One side wall of the box that holds a drone's zoom camera. The box tilts; this wall carries the bearing pin opposite the motor, and comes off to change the camera.

Datum: tilt axis, y to the rear, z up.
- Top and floor plates, 2 mm thick, centred at z ±31.5, with tabs 14 mm long at y -28 and 34.
- Front and back plates, 2 mm thick, centred at y -56 and 60, with 14 mm tabs at z 0.
- Four tapped M3 spacers at y -48 and 54.5, z ±24.
- The pin's flange: 30 mm across, four M3 threads on a 23 mm circle. The camera's lead comes through its 5 mm bore.
- An M3 stop post at y -23.9, z 18.3, which meets a level stop plate 17.5 mm in front of the axis, and so takes 17 N from the motor's 0.3 N m.
- Everything must turn within 80 mm of the axis.
- Landings at 12 g, about 30 N on the pin. 40 a year.

The wall is a flat plate with many accurately placed openings, so routing from 2 mm phenolic laminate makes it in one go. It is light, which matters on a tilting axis.

Slots of 14.2 x 2.2 mm take the neighbours' tabs with 0.1 mm on each side. A round cutter can't leave square corners, so a 1.6 mm hole relieves each one and the tabs seat fully. About 3 mm of material remains outside the slots, which makes the plate 124 x 71 mm. Its farthest corner is some 72 mm from the axis, inside the 80 mm allowed.

The wall isn't glued. Four screws into the spacers hold it, and the tabs only locate it, so it lifts off with pin and post still attached. Their holes are 3.4 mm. The 10 mm hole in the centre is twice the pin's bore, so the camera's lead can bend away without rubbing on an edge.

The model, in build123d:

```python
"""Housing idler side, lying on its outer face: x here is the brief's y, and y here is its z."""

import math
from build123d import *

M3_CLEAR = 3.4
PLATE_T = 2
TAB = 14
FIT = 0.2
RELIEF = 1.6  # drilled in the corners of the slots, which the router leaves round
SPACER_L = 55
TILT_RANGE = (-15, 90)
STOP_MARGIN = 2
DRIVE_BORE = 10
POST_D = 6
TILT_MID = math.radians(sum(TILT_RANGE) / 2)
POST_R = (SPACER_L - POST_D) / 2 / math.sin(math.radians(TILT_RANGE[1] + STOP_MARGIN) - TILT_MID)
POST_AT = (-POST_R * math.cos(TILT_MID), POST_R * math.sin(TILT_MID))
HOUSING_H = 61
HOUSING_Y = (-55, 59)
HOUSING_TABS = (-28, 34)
HOUSING_LIP = 3
HOUSING_SPACERS = [(y, z) for y in (-48, 54.5) for z in (-24, 24)]
IDLER_PCD = 23


def bolt_circle(pcd, count=4):
    return [(pcd / 2 * math.cos(t), pcd / 2 * math.sin(t)) for t in (math.radians(45 + 360 * k / count) for k in range(count))]


def inside_corners(sketch):
    """The square inside corners of a flat outline."""
    face, found = sketch.face(), []
    for edges in (wire.order_edges() for wire in face.wires()):
        for a, b in zip(edges, edges[1:] + edges[:1]):
            if a.geom_type == b.geom_type == GeomType.LINE and abs((a % 1).dot(b % 0)) < 1e-6 and face.is_inside(a @ 1 + (a % 1 - b % 0) * FIT):
                found.append(a @ 1)
    return found


screws = bolt_circle(IDLER_PCD) + [POST_AT]

margin = PLATE_T + HOUSING_LIP
with BuildPart() as plate:
    with BuildSketch() as outline:
        with Locations((sum(HOUSING_Y) / 2, 0)):
            RectangleRounded(HOUSING_Y[1] - HOUSING_Y[0] + 2 * margin, HOUSING_H + 2 * margin, 3)
        with Locations([(y, s * (HOUSING_H + PLATE_T) / 2) for y in HOUSING_TABS for s in (-1, 1)]):
            Rectangle(TAB + FIT, PLATE_T + FIT, mode=Mode.SUBTRACT)
        with Locations((HOUSING_Y[0] - PLATE_T / 2, 0), (HOUSING_Y[1] + PLATE_T / 2, 0)):
            Rectangle(PLATE_T + FIT, TAB + FIT, mode=Mode.SUBTRACT)
        with Locations(inside_corners(outline.sketch_local)):
            Circle(RELIEF / 2, mode=Mode.SUBTRACT)
        with Locations(HOUSING_SPACERS + screws):
            Circle(M3_CLEAR / 2, mode=Mode.SUBTRACT)
        Circle(DRIVE_BORE / 2, mode=Mode.SUBTRACT)
    extrude(amount=PLATE_T)

result = plate.part
```
